An operator frees a breaker's racking beam from its cubicle by drawing two handles sideways, one in each hand. Each handle folds up against the beam's face when not in use and stands out level when wanted.

It hinges on two 12 mm posts, 104 mm apart, by 3 mm spring pins that lie on one level line, 21.7 mm in front of the face. Each post has an upright fork, 5 mm wide, open at the front. The fork's floor is 8.5 mm behind the pin and must stop the handle when it stands out. The post ends 6 mm in front of the pin; its fork's corners reach 7.4 mm from the pin's axis.

The pull is at most 80 N, along the line of the pins. Four fingers must fit between the posts' lines. Indoors, dusty, handled at every racking. Quantity: 2,000 a year.

Bent rod suits a handle that needs no tooling of its own: 10 mm S235, formed into a U with 15 mm centre-line radii, then milled, drilled and chromed. There are 94 mm between the legs for four fingers, and the grip's centre is 42 mm in front of the pins.

Each leg is milled to a 4.7 mm tongue for the 5 mm fork. The flats run to 9 mm beyond the pin, so the full rod clears the fork's corners as it folds. The tongue is weakest where it leaves the post: 40 N x 36 mm / 33 mm³ is about 44 MPa, far below yield.

Behind the pin, only the lower part of the tongue reaches back 8.5 mm. This heel lands on the fork's floor and holds the handle level. The rest is cut back to 5 mm, since a full-width end would strike the floor on the way up. Folded, the handle leans 23 degrees past upright against the face, so its own weight keeps it there.

The model, in FreeCAD:

```python
"""Handle. Folds up on two tight spring pins; standing out, its heels rest on the floors of the forks.

The origin is on the pins' line, midway between the posts; z points to the front and y up.
"""

import math

import FreeCAD as App
import Part
from FreeCAD import Vector

CUT_PLAY = 0.3
HANDLE_SPAN = 104
HANDLE_REACH = 42
HANDLE_D = 10
HANDLE_R = 15
POST_D = 12
FORK_W = 5
TONGUE_L = 9
TONGUE_TAIL = 5
HEEL_L = 8.5
HEEL_DROP = 2
HINGE_D = 3

half = HANDLE_SPAN / 2
bend_x = half - HANDLE_R
bend_z = HANDLE_REACH - HANDLE_R
diag = HANDLE_R * math.sqrt(0.5)

# Round bar, swept along a U in the XZ plane
p1 = Vector(-half, 0, -HEEL_L)
p2 = Vector(-half, 0, bend_z)
p3 = Vector(-bend_x, 0, HANDLE_REACH)
p4 = Vector(bend_x, 0, HANDLE_REACH)
p5 = Vector(half, 0, bend_z)
p6 = Vector(half, 0, -HEEL_L)
path = Part.Wire([
    Part.LineSegment(p1, p2).toShape(),
    Part.Arc(p2, Vector(-bend_x - diag, 0, bend_z + diag), p3).toShape(),
    Part.LineSegment(p3, p4).toShape(),
    Part.Arc(p4, Vector(bend_x + diag, 0, bend_z + diag), p5).toShape(),
    Part.LineSegment(p5, p6).toShape(),
])
profile = Part.Wire([Part.Circle(p1, Vector(0, 0, 1), HANDLE_D / 2).toShape()])
handle = path.makePipeShell([profile], True, False)

# Flat tongues at both ends
tongue_w = FORK_W - CUT_PLAY
height = HEEL_L + TONGUE_L
for x in (-half, half):
    post = Part.makeBox(POST_D, POST_D, height, Vector(x - POST_D / 2, -POST_D / 2, -HEEL_L))
    tongue = Part.makeBox(tongue_w, POST_D, height, Vector(x - tongue_w / 2, -POST_D / 2, -HEEL_L))
    handle = handle.cut(post.cut(tongue))

# Heels and hinge holes
relief = Part.makeBox(
    2 * HANDLE_SPAN, HEEL_DROP + HANDLE_D, HEEL_L - TONGUE_TAIL,
    Vector(-HANDLE_SPAN, -HEEL_DROP, -HEEL_L),
)
hinge = Part.makeCylinder(HINGE_D / 2, 2 * HANDLE_SPAN, Vector(-HANDLE_SPAN, 0, 0), Vector(1, 0, 0))
handle = handle.cut(relief).cut(hinge).removeSplitter()

result = handle
Part.show(result)
```
